Design the bracket that holds a pair of guide rollers at one end of a rail-guided car, one roller on each side of the rail's head. It bolts to an upright steel plate 80 mm wide with two M12 threads, 24 mm either side of the rail's middle and 27 mm above the plate's lower edge. The rollers hang on upright pins with 12 mm stems and, under the bracket, 28 mm collars with flats 24 mm apart. The stems stand 34 mm in front of the plate and 45 mm either side of the middle. Each stem turns in its hole to set the roller's play, and is then locked by a nut on top. A roller pushes sideways with up to 0.5 kN, 26 mm below the bracket. A buffer pad begins 60 mm above the plate's lower edge, and the track's end post can come within 75 mm of the plate. 120 a year.

One leg must stand against the plate and one must lie flat over the rollers, which is an angle bar. I saw it to 200 mm from S235 angle 60 x 60 x 10, and cut one leg down to 40.

The flat leg reaches 60 out. That leaves 26 of steel beyond the pins' centres and stays 15 short of the post. The upright leg is 40 high, well under the buffer pad, with 13 above the bolts' centres.

At 10 thick, the flat leg is a stiff seat for each pin's collar, which the M12 nut pulls up against it. That keeps the stem upright under the 0.5 kN x 26 mm = 13 N m that a roller puts into it: with the collar's flats 12 from the axis this takes 1.1 kN, and a tightened M12 nut pulls with well over 10. The stem holes are 12.2, close enough to guide the pin and free enough to turn it. The plate's bolts get 13.5 holes.

On the plain bar the heads of those bolts wouldn't seat. The rolled bar has a root radius of about 8. It ends 18 above the underside, but the 26 mm flange of an M12 flange bolt reaches down to 14, where the root stands 1.1 proud. So each bolt hole has a spot face 28 wide, cut through the root and 0.5 into the upright leg, which gives the flange a flat seat even with the bolt 0.75 off its hole's centre. The cutter passes 3 above the flat leg.

The length leaves space outside the pins' nuts for stiffening gussets between the two legs. I ask the gussets' designer to cut their inner corners off by 10 x 10, to clear the root. The sawn, drilled and spot-faced piece is short enough to be tumbled.

The model, in FreeCAD:

```python
"""Guide angle."""

import FreeCAD as App
import Part
from FreeCAD import Vector

RAIL_HEAD = 38.1
GUIDE_L = 200
GUIDE_D = 60
GUIDE_H = 40
GUIDE_T = 10
ROOT_R = 8  # of the rolled bar
GUIDE_BOLT_Y = 24
GUIDE_BOLT_Z = 27
SPOT_D = 28  # seats the bolts' 26 mm flanges, which would ride on the root
SPOT_DEPTH = 0.5  # into the upright leg
ROLLER_D = 52
ROLLER_X = 34
ROLLER_Y = (RAIL_HEAD + ROLLER_D) / 2
STEM_HOLE = 12.2
CLEAR = {3: 3.2, 4: 4.5, 5: 5.5, 6: 6.6, 8: 9, 10: 11, 12: 13.5, 16: 17.5}

section = [(0, 0), (GUIDE_D, 0), (GUIDE_D, GUIDE_T), (GUIDE_T, GUIDE_T), (GUIDE_T, GUIDE_H), (0, GUIDE_H), (0, 0)]
profile = Part.makePolygon([Vector(-GUIDE_L / 2, y, z) for y, z in section])
angle = Part.Face(profile).extrude(Vector(GUIDE_L, 0, 0))
root = [e for e in angle.Edges if e.CenterOfMass.isEqual(Vector(0, GUIDE_T, GUIDE_T), 1e-4)]
angle = angle.makeFillet(ROOT_R, root)

holes = []
for x in (-ROLLER_Y, ROLLER_Y):
    holes.append(Part.makeCylinder(STEM_HOLE / 2, GUIDE_H, Vector(x, ROLLER_X, 0)))
for x in (-GUIDE_BOLT_Y, GUIDE_BOLT_Y):
    holes.append(Part.makeCylinder(CLEAR[12] / 2, GUIDE_D, Vector(x, 0, GUIDE_BOLT_Z), Vector(0, 1, 0)))
    # spot faces through the root
    holes.append(Part.makeCylinder(SPOT_D / 2, ROOT_R, Vector(x, GUIDE_T - SPOT_DEPTH, GUIDE_BOLT_Z), Vector(0, 1, 0)))
for hole in holes:
    angle = angle.cut(hole)

result = angle.removeSplitter()
Part.show(result)
```
